A drone's electronics sit under a dome whose skirt has a notch for every arm, open at the bottom so that the dome lifts straight off. Fill the space between notch and arm against spray. Use the arm's axis as datum, with distances along it from the craft's centre. The arm is 30 mm round. The notch has a radius of 23 mm about a point 4 mm below the axis. Across its width, the curved skirt lies between 175.5 and 179 mm out. A hub plate ends at 174 mm, and the arm grows thicker from 200 mm. Below, a soft gasket's top lies 14 mm under the axis.

The dome comes off daily and the seal stays on the arm. 1,200 a year.

The seal must give way when the dome comes down and spring back when it goes, so I cut an arch from foam by laser. Its outside radius is 25.6 mm about the notch's centre, 2.6 mm more than the notch, and that is the squeeze. The inside fits the 30 mm arm, to which it is glued.

It is 12 mm thick along the arm. Starting at 174.5 mm, just beyond the hub plate, it covers the whole 3.5 mm through which the curved skirt wanders, with some to spare on both sides.

The feet are cut flat 14 mm below the axis and stand on the gasket. Following the arm's circle down to there would leave feather edges, so a 15 mm gap is cut between the feet and their toes end 1 mm thick. The arm's own underside presses 1 mm into the gasket and closes most of that gap.

The part in FreeCAD (millimetres):

```python
"""Notch seal. A foam arch round an arm root, standing on the gasket; z runs outward along the arm's axis and x up.
z = 0 is the seal's inner end, 174.5 mm from the craft's centre."""

import math

import FreeCAD as App
import Part
from FreeCAD import Vector

ARM_Z = 560
TUBE_D = 30
SADDLE_H = 18
LOWER_TOP = ARM_Z - SADDLE_H
NOTCH_D, NOTCH_Z = 46, ARM_Z - 4  # open at the rim, so that the dome lifts off the arm roots
ARCH_SQUEEZE = 2.6
ARCH_T = 12
GASKET_T = 4

foot = LOWER_TOP + GASKET_T - ARM_Z
arch_x = NOTCH_Z - ARM_Z
arch_r = NOTCH_D / 2 + ARCH_SQUEEZE
arch_y = math.sqrt(arch_r**2 - (foot - arch_x) ** 2)  # half width at the foot
slot_y = TUBE_D / 4
slot_x = -math.sqrt((TUBE_D / 2) ** 2 - slot_y**2)  # where the slot meets the tube's bore

outer = Part.Arc(Vector(foot, -arch_y, 0), Vector(arch_x + arch_r, 0, 0), Vector(foot, arch_y, 0)).toShape()
left = Part.makePolygon([Vector(foot, arch_y, 0), Vector(foot, slot_y, 0), Vector(slot_x, slot_y, 0)])
inner = Part.Arc(Vector(slot_x, slot_y, 0), Vector(TUBE_D / 2, 0, 0), Vector(slot_x, -slot_y, 0)).toShape()
right = Part.makePolygon([Vector(slot_x, -slot_y, 0), Vector(foot, -slot_y, 0), Vector(foot, -arch_y, 0)])

profile = Part.Wire([outer] + left.Edges + [inner] + right.Edges)
seal = Part.Face(profile).extrude(Vector(0, 0, ARCH_T))

result = seal
Part.show(result)
```
